This shaft drives a conveyor roller. Measure from the roller's middle. Two hubs are welded to it, each 23 mm long with its outer face at 186 mm. On both sides it passes a cheek between 230 and 240 mm, through a slot 36 mm wide. Beyond one cheek sits a bearing insert of 20 mm bore, from 242 to 273 mm. Beyond the other a gearmotor's hollow shaft, also 20 mm, runs from 241 to 300 mm and takes a 6 x 6 x 40 parallel key; count its support at 270.

Torque is 16 Nm, 24 at peak. The belt pulls the roller sideways with up to 1,200 N, half at each hub. It turns at up to 150 rpm over two shifts in a food hall. We build 60 a year.

Both bought parts fix the ends at 20 mm, but the hub welds want more. At a hub the bending is 600 N × 95 mm = 57 Nm. On 20 mm that would be 73 MPa, reversing with every turn at a weld; on 32 mm it is 18 MPa. So the shaft is 32 thick over 476 mm and steps down inside each cheek, 2 mm before its outer face. It still passes the 36 mm slots.

I turn it from 304 bar, which needs no coating in a food hall and welds to the hubs. Each step has a 2 mm fillet, since the thin end bends there too. The ends are chamfered 0.5 mm to enter the bearing and hollow shaft.

The keyway is 3.5 mm deep and lies wholly inside the hollow shaft, from 252 to 292 mm. Peak torque makes about 15 MPa on the plain 20 mm section.

CAD program (FreeCAD, mm):

```python
"""Drive shaft."""

import FreeCAD as App
import Part
from FreeCAD import Vector

X = Vector(1, 0, 0)
BOTH = (-1, 1)
SHAFT_D = 20
BARREL_D, BARREL_L = 32, 476  # the drive shaft is thick where its hubs are welded on, and steps down at the bearings
DRIVE_SHAFT, KEY_AT, KEY_W, KEY_L, KEY_DEPTH = (-300, 275), -272, 6, 40, 3.5  # parallel key DIN 6885 A 6 x 6 x 40


def key_shape(height):
    x, r = SHAFT_D / 2 - KEY_DEPTH, KEY_W / 2
    low, high = KEY_AT - KEY_L / 2, KEY_AT + KEY_L / 2
    outline = Part.Wire([
        Part.LineSegment(Vector(x, r, low + r), Vector(x, r, high - r)).toShape(),
        Part.Arc(Vector(x, r, high - r), Vector(x, 0, high), Vector(x, -r, high - r)).toShape(),
        Part.LineSegment(Vector(x, -r, high - r), Vector(x, -r, low + r)).toShape(),
        Part.Arc(Vector(x, -r, low + r), Vector(x, 0, low), Vector(x, r, low + r)).toShape(),
    ])
    return Part.Face(outline).extrude(X * height)


ends = [[(0, end), (SHAFT_D / 2 - 0.5, end), (SHAFT_D / 2, end - side * 0.5), (SHAFT_D / 2, side * BARREL_L / 2), (BARREL_D / 2, side * BARREL_L / 2)] for side, end in zip(BOTH, DRIVE_SHAFT)]
points = [Vector(x, 0, z) for x, z in ends[0] + ends[1][::-1]]
section = Part.Face(Part.makePolygon(points + points[:1]))
shaft = section.revolve(Vector(0, 0, 0), Vector(0, 0, 1), 360)

corners = [
    e for e in shaft.Edges
    if isinstance(e.Curve, Part.Circle)
    and abs(e.Curve.Radius - SHAFT_D / 2) < 0.01
    and abs(abs(e.Curve.Center.z) - BARREL_L / 2) < 0.01
]
shaft = shaft.makeFillet(2, corners)
shaft = shaft.cut(key_shape(KEY_W))

result = shaft
Part.show(result)
```
